Each shin of a six-legged battle toy wears a large armour plate on its outer side. The owner must be able to pull it off and push it back on by hand, without tools.

Datum: the knee pin, with the shin upright; x outwards, z up.

- The shin is 20 mm wide. Its front edge lies at x 31 from z −20 to −50, and falls back to x 21 at z −127.
- Two flat seats inside it, at x 25.6 and z −23 and −67, have 5.15 mm holes along x. They are reached through 7 mm openings in the front edge.
- Each flank has a pocket 0.75 mm deep, from x 21.2 to 23.85 and z −36.9 to −31.3.
- The floor is at z −128.
- Gel beads of up to 0.08 J strike it.
- Volume: 600,000 a year.

The plate is mostly looks, but it snaps on and off again and again. ABS moulds with a good face and bends enough for hooks. The shell is 1.6 mm thick, 146 mm long, and ends 2 mm above the floor.

Two 5 mm pegs enter the shin's holes. Their 6.5 mm shoulders pass the openings and stop on the seats, so the pegs take side knocks and the hooks only hold the plate on. Both pegs are cored, which keeps thick plastic from sinking the outer face.

A hook on each side reaches back along the shin and drops 0.55 mm into its pocket. The arms are about 1.7 mm thick and 12 mm long, so they strain about 1%. The barbs have slopes on both sides and let go at a straight pull. The upper slots in the face look like vents; through them a steel blade in the mould forms the barbs, without a slide.

CAD program (build123d, mm):

```python
"""Leg shield."""

import math
from itertools import combinations
from build123d import *

WALL = 1.6
DRAFT = 1.0
FILLET = WALL / 2
SHUT_OFF = 3.0  # draft of the hooks' flanks, where steel shuts on steel
BARB = 0.55
SHIN_HALF = 10
SHIELD_ROWS = [(22, 18, 16), (7, 25, 16.2), (-8, 32, 16.4), (-23, 36.5, 16.5), (-38, 37.2, 16.4), (-53, 36.4, 16), (-68, 35, 15.4), (-83, 32.8, 14.5), (-98, 29.8, 13.4), (-113, 26.4, 12.2), (-128, 22.8, 11)]  # z, front, half width
SHIELD_FLARE = 0.42
SHIELD_EDGE = [(14.5, -123, 2), (21.4, -125.9), (23, -126), (60, -120), (60, 14), (19.2, 20), (16.6, 19.4), (21, -7), (19.5, -27), (21, -34), (20.5, -39), (16.5, -41), (16, -49), (19.5, -56), (15, -59), (14.5, -68), (18, -74), (12.5, -77),
               (12, -84), (15.5, -92), (16, -108)]
SHIELD_STUDS = [(-23, 45), (-67, 41.6), (-108, 32.8)]  # z, and the spine's height there
SHIELD_PEG, SHIELD_HOOK, HOOK_X, HOOK_ROOT = 5, (-36.6, -31.6), 23, 36
TOP, FRONT, SIDE = Plane.XY, Plane.XZ, Plane.YZ


def polar(radius, angle, about=(0, 0)):
    return (about[0] + radius * math.cos(math.radians(angle)), about[1] + radius * math.sin(math.radians(angle)))


def rect(x0, y0, x1, y1, radius=0):
    return [(x0, y0, radius), (x1, y0, radius), (x1, y1, radius), (x0, y1, radius)]


def lean(height, draft=DRAFT):
    return abs(height) * math.tan(math.radians(draft))


def trace(corners, z, inset):
    """For each corner (x, y[, radius]) of an outline drawn in by inset: where its arc starts, its middle, its end, its centre and its angle."""
    points = [Vector(c[0], c[1], z) for c in corners]
    hand = math.copysign(1, sum(a.cross(b).Z for a, b in zip(points, points[1:] + points[:1])))
    out = []
    for k, corner in enumerate(corners):
        u, v = (points[k] - points[k - 1]).normalized(), (points[(k + 1) % len(points)] - points[k]).normalized()
        turn = math.atan2(u.cross(v).Z, u.dot(v))
        way = math.copysign(1, turn)
        left = Vector(-u.Y - v.Y, u.X + v.X) / (1 + u.dot(v))
        tip = points[k] + left * (hand * inset)
        radius = max(corner[2] - inset * hand * way, 0) if len(corner) > 2 and corner[2] else 0
        run, centre = radius * math.tan(abs(turn) / 2), tip + left * (way * radius)
        out.append((tip - u * run, centre + (tip - centre).normalized() * radius if radius else None, tip + v * run, centre, math.degrees(turn)))
    return out


def outline(corners, z=0, inset=0):
    arcs, edges = trace(corners, z, inset), []
    for (start, middle, end, _, _), after in zip(arcs, arcs[1:] + arcs[:1]):
        edges += [Edge.make_three_point_arc(start, middle, end)] if middle else []
        edges += [Edge.make_line(end, after[0])] if (after[0] - end).length > 1e-5 else []
    return Wire(edges)


def pad(corners, z0, z1, on=TOP, inset=0, draft=DRAFT, edge=0):
    """The outline extruded from z0, where it is widest, to z1 with draft; edge rounds the far rim."""
    far = inset + lean(z1 - z0, draft)
    if not draft:
        solid = Solid.extrude(Face(outline(corners, z0, inset)), (0, 0, z1 - z0))
    else:
        low, high = trace(corners, z0, inset), trace(corners, z1, far)
        faces = [Face(outline(corners, z0, inset)), Face(outline(corners, z1, far))]
        for k, (a, b) in enumerate(zip(low, high)):
            if a[1]:
                faces.append(Face.revolve(Edge.make_line(a[0], b[0]), abs(a[4]), Axis(a[3], (0, 0, a[4]))))
            if (a[0] - low[k - 1][2]).length > 1e-5:
                faces.append(Face(Wire.make_polygon([low[k - 1][2], a[0], b[0], high[k - 1][2]])))
        solid = Solid(Shell(faces)).fix()
    if edge:
        solid = solid.fillet(edge, solid.faces().sort_by(Axis.Z)[-1 if z1 > z0 else 0].edges())
    return solid.transform_shape(on.reverse_transform)


def turned(profile, at=(0, 0), on=TOP):
    """A profile of corners (radius, z[, corner radius]) revolved about the normal through at."""
    section = Face(outline(profile)).transform_shape(FRONT.reverse_transform)
    return Solid.revolve(section, 360, Axis.Z).transform_shape(Plane(on.from_local_coords(at), on.x_dir, on.z_dir).reverse_transform)


def peg(at, d, z0, z1, on=TOP, draft=DRAFT, lead=0, edge=0):
    """A round boss or core pin, d across at z0, with draft towards z1 and a lead-in or a rounded edge there."""
    tip = d / 2 - lean(z1 - z0, draft)
    end = [(tip, z1 - math.copysign(abs(lead), z1 - z0)), (tip - lead, z1)] if lead else [(tip, z1, edge)]
    return turned([(0, z0), (d / 2, z0), *end, (0, z1)], at, on)


def facets(points, wall=0, across=None):
    """The faceted body spanned by points, and by their mirror images if across names an axis; with wall, the room inside it."""
    points = [Vector(p) for p in points]
    if across:
        points += [Vector(*(-v if n == across else v for n, v in zip("xyz", p))) for p in points if tuple(p)["xyz".index(across)]]
    with BuildPart() as body:
        ConvexPolyhedron(points)
    if not wall:
        return body.part.solid()
    planes, corners, faces = [(f.normal_at(), f.normal_at().dot(f.center()) - wall) for f in body.faces()], [], []
    for (a, p), (b, q), (c, r) in combinations(planes, 3):
        if abs(det := a.dot(b.cross(c))) > 1e-7:
            corner = (b.cross(c) * p + c.cross(a) * q + a.cross(b) * r) / det
            if all(n.dot(corner) < d + 1e-7 for n, d in planes) and all((corner - other).length > 1e-5 for other in corners):
                corners.append(corner)
    for normal, distance in planes:
        if len(rim := [c for c in corners if abs(normal.dot(c) - distance) < 1e-6]) > 2:
            on = Plane(sum(rim, Vector()) / len(rim), z_dir=normal)
            faces.append(Face(Wire.make_polygon(sorted(rim, key=lambda c: math.atan2(on.to_local_coords(c).Y, on.to_local_coords(c).X)))))
    return Solid(Shell(faces)).fix()


def grown(room):
    """A room made larger by FILLET all round, which rounds the inside corners that it leaves."""
    return room.solid().offset_3d([], FILLET, kind=Kind.ARC)


def cut(*solids):
    add(list(solids), mode=Mode.SUBTRACT)


def keep(solid):
    add(solid, mode=Mode.INTERSECT)


def along_x(z):
    """The plane across a peg that runs along x at this height."""
    return Plane((0, 0, z), (0, 1, 0), (1, 0, 0))


def shield_body(wall):
    rows = [(z, front - wall * 1.06, half - wall * 0.66) for z, front, half in SHIELD_ROWS]
    back = 8 - wall
    sections = [outline([(back, -half - SHIELD_FLARE * (front - back)), (front, -half, 2.6 - wall), (front, half, 2.6 - wall), (back, half + SHIELD_FLARE * (front - back))], z) for z, front, half in rows]
    return Solid.make_loft(sections)


def hook_room(side, inner, outer, end):
    """A hook's width, from the shield's face back to end; its flanks lean, as the steel that forms its barb shuts along them."""
    return pad(rect(side * inner, SHIELD_HOOK[0] - 0.4, side * outer, SHIELD_HOOK[1] + 0.4), HOOK_ROOT, end, SIDE, draft=SHUT_OFF)


spines = [[(29, 6.5, -6), (45, 4.4, -18), (45, 4.6, -33), (41.5, 4.6, -71), (36, 5.5, -77), (28, 8.8, -79), (28, 9.2, -20)],
          [(28, 6.5, -64), (37.4, 4.2, -72), (32.4, 4.2, -113), (24, 5, -122), (20, 6.4, -120), (20, 7, -100)]]
with BuildPart() as shield:
    add(shield_body(0))
    add([facets(s, across="y") for s in spines])
    for z, height in SHIELD_STUDS:
        add(peg((0, 0), 8.6, height - 2.2, height + 1.8, along_x(z), 3))
    for z, foot, top, out in ((-21, 34.5, 43, 11.5), (-28, 35.5, 43, 11.5), (-111, 25.5, 31, 8.5), (-116, 24.5, 28, 8)):
        add(facets([(foot, out, z - 0.8), (foot, out, z + 0.8), (top, 4, z - 0.5), (top, 4, z + 0.5)], across="y"))
    for z, front, half in (SHIELD_ROWS[4], SHIELD_ROWS[8]):
        pip = ((-3.4, 1.1, 0.6), (-0.5, 0.3, 0.45), (0.5, -2, 0.45), (-1.4, -3.4, 0.6))
        add([facets([(front + x, side * (half + y), z + way * thick) for x, y, thick in pip for way in (1, -1)]) for side in (1, -1)])
    cut(shield_body(WALL), *[grown(facets(s, WALL + FILLET, "y")) for s in spines])
    keep(pad(SHIELD_EDGE, -30, 30, FRONT, draft=0))
    for z, height in SHIELD_STUDS[:2]:
        add(peg((0, 0), SHIELD_PEG + 1.5, height - 0.5, 25.6, along_x(z), 0.55))
        add(peg((0, 0), SHIELD_PEG, 25.6, 22, along_x(z), 0, 0.4))
        cut(peg((0, 0), 2.8, 21, height - 1.5, along_x(z), 0.6))
    for z, height in SHIELD_STUDS:
        cut(pad([polar(3.1, a, (0, z)) for a in range(30, 390, 60)], height + 2, height + 0.7, SIDE, draft=5))
    for side in (1, -1):
        # Behind each upper slot a hook snaps into the shin, and lets go at a pull
        tip, free = SHIN_HALF - BARB, SHIN_HALF + 0.3
        nose = [(-1.8, free), (-0.3, tip), (0.3, tip), (1, free), (1, free + 0.7), (14, free + 0.7), (14, 13.8), (-1.8, 13.65)]
        add(hook_room(side, 8, 16, HOOK_X - 2) & pad([(HOOK_X + x, side * y) for x, y in nose], -40, -30, draft=0))
        cut(pad([(side * 8.2, -31), (side * 12.4, -31), (side * 9.1, -58), (side * 8, -58)], 40, HOOK_X + 1, SIDE, draft=0.55))
        cut(pad([(side * 6.6, -79), (side * 11, -79), (side * 6.9, -104), (side * 5.9, -104)], 22, 38, SIDE, draft=0))

result = shield.part
```
